An inductive switch, M18 x 1 and 60 mm long, tells a positioner where zero is, and this piece holds and shields it. The column's front face is the datum. The switch's sensing face must stand 35 mm in front of it, while its rear passes through a 34 mm hole in the column, where a thin nut locks it. Two M6 threads lie 26 mm to either side of the hole's centre. A steel dog passes 4 mm in front of the sensing face, so nothing may project beyond that face. The switch can be mounted flush in metal. Welding spatter and knocks from tools come from the front. Make 80 a year.

Spatter and blows arrive along and across the switch, so metal should surround it up to its sensing face. The guard is a 32 mm barrel that ends flush with that face, 35 mm from the column. Since the switch allows flush mounting, steel round it does no harm.

The M18 x 1 thread runs the whole length. It sets the 4 mm gap by turning the switch, and the nut behind then locks it. A flange 70 mm across and 8 mm thick covers the column's 34 mm hole and has two 7 mm holes, 52 mm apart, for the M6 screws. S235 bar is turned from both ends, drilled and tapped, then zinc-plated against rust.

The model, in CadQuery:

```python
"""Switch guard."""

import cadquery as cq

CLEAR = {6: 7, 8: 9, 10: 11, 12: 13.5, 16: 18, 20: 22}
SWITCH_D = 18
GUARD_D, GUARD_L, GUARD_FLANGE_D, GUARD_FLANGE_T = 32, 35, 70, 8
GUARD_SCREWS = [(-52 / 2, 0), (52 / 2, 0)]

flange = (
    cq.Workplane("XY")
    .circle(GUARD_FLANGE_D / 2)
    .extrude(-GUARD_FLANGE_T)
    .edges("%CIRCLE")
    .chamfer(0.5)
)

barrel = (
    cq.Workplane("XY")
    .circle(GUARD_D / 2)
    .extrude(-GUARD_L)
    .faces("<Z")
    .edges()
    .chamfer(1)
)

result = (
    flange.union(barrel)
    .faces(">Z")
    .workplane(origin=(0, 0, 0))
    .hole(SWITCH_D)
    .pushPoints(GUARD_SCREWS)
    .hole(CLEAR[6])
)
```
